Cuvettes 12.5 mm square stand in a row of four pockets in a spectrophotometer, and this part presses each one sideways into its datum corners with 2 to 3 N, yet lets fingers lift it out. From the middle of the row at the pockets' floor (x across, y along, z up, mm), the cuvettes are centred at y ±7.5 and ±22.5 with their near faces at x -6.15; the pockets' outer wall is at x -8.75, open above z 17 over a width of 13.2 at each pocket, and ends at z 30; and two M3 screws at (-17, ±15) enter a flat ledge at z 0. Light crosses along x at z 15 through a lane 5.6 wide at each cuvette, which must stay free, water and ethanol get spilt, and 2,000 instruments are built a year.

Each cuvette needs its own light, steady push that leaves the beam free. One piece of hard 301 strip, 0.5 mm thick, does this for all four; it is laser-cut and formed, and stainless stands the spills.

Eight separate prongs rise from a common foot, two to a cuvette, so a missing cuvette hardly changes the push on the others. They are 2 mm wide and 10 mm apart, which leaves 8 mm open for the 5.6 mm lane of light.

The prongs stand outside the pockets' wall, bend inward at 16 mm and touch the cuvette near 23 mm, through the wall's openings. Their tips slope away again, so a cuvette pushed down moves them aside.

Unloaded, each reaches 1 mm into the cuvette's place. The 19.05 mm of prong gives way by 19.05³ / (3 × 193,000 × 0.0208) = 0.57 mm per newton. The foot bends too: between the screw heads and the prongs lie 5.5 mm of strip, 7.1 mm wide for each prong, at a lever of about 21.5 mm, which add 5.5 × 21.5² / (193,000 × 0.074) = 0.18 mm per newton. So each prong presses with up to 1 / 0.75 = 1.33 N, or 2.7 N per cuvette, at about 300 MPa, and with less away from the two screws.

One prong of each pair stands 12.5 mm along from the nearer screw. Even if the foot bent there right back to its rear edge, 12.3 mm of strip at a lever of about 22.2 mm, that prong would give way by 0.57 + 0.42 = 0.99 mm per newton and press with 1 N, which leaves 2.3 N per cuvette. With a reach of 0.7 mm, prong and foot would give way by 0.55 + 0.17 = 0.72 mm per newton, and each prong would press with 0.7 / 0.72 = 0.97 N at most: 1.9 N per cuvette, which misses the 2 N by 0.1 N or more. The bends have a 2 mm inside radius, four times the thickness, because hard strip cracks in tight bends.

CAD program (CadQuery, mm):

```python
"""Cell spring. Drawn free. Two prongs press each cuvette near its edges, clear of the lane of light and below the pocket's top."""

import math
import cadquery as cq


CELL = 12.5
CELL_PITCH = 15
CELLS = [(0, CELL_PITCH * (k - 1.5)) for k in range(4)]
STROKE = 3 * CELL_PITCH
HOLDER_SCREWS = [(-17, y) for y in (-15, 15)]
LEAF_T, LEAF_PRESS, LEAF_KNEE, PRONG_PITCH = 0.5, 1.0, 16, 10


def strip(points, thickness, radius):
    """The section of a sheet that is bent along a centre line."""
    points = [cq.Vector(*p) for p in points]
    ways = [(b - a).normalized() for a, b in zip(points, points[1:])]
    normals = [cq.Vector(-way.y, way.x) for way in ways]
    bend = radius + thickness / 2

    sides = []
    for offset in (thickness / 2, -thickness / 2):
        side = [points[0] + normals[0] * offset]
        for corner, into, out in zip(points[1:], normals, normals[1:]):
            turn = math.copysign(1, into.cross(out).z)
            centre = corner + (into + out) * (turn * bend / (1 + into.dot(out)))
            side += [centre - n.normalized() * (turn * bend - offset) for n in (into, into + out, out)]
        side.append(points[-1] + normals[-1] * offset)
        sides.append([(p.x, p.y) for p in side])

    left, right = sides[0], sides[1][::-1]
    section = cq.Workplane("XZ").moveTo(*left[0])
    for side in (left, right):
        if side is right:
            section = section.lineTo(*side[0])
        for start, middle, end in zip(side[1::3], side[2::3], side[3::3]):
            section = section.lineTo(*start).threePointArc(middle, end)
        section = section.lineTo(*side[-1])
    return section.close()


back, tip = -11.5, -CELL / 2 + LEAF_PRESS + 0.8
nose = LEAF_KNEE + tip - back
spring = strip(
    [(-21, LEAF_T / 2), (back, LEAF_T / 2), (back, LEAF_KNEE), (tip, nose), (tip - 3.5, nose + 3.5)],
    LEAF_T,
    4 * LEAF_T,
).extrude(STROKE / 2 + 6, both=True)

prongs = (
    cq.Workplane("YZ")
    .pushPoints([(y + side * PRONG_PITCH / 2, 0) for _, y in CELLS for side in (-1, 1)])
    .rect(2, 80)
    .extrude(-15)
)
gaps = cq.Workplane("YZ").center(0, 30).rect(STROKE + 20, 52).extrude(-15).cut(prongs)
spring = spring.cut(gaps)

screws = cq.Workplane("XY").pushPoints(HOLDER_SCREWS).circle(1.6).extrude(LEAF_T)
result = spring.cut(screws)
```
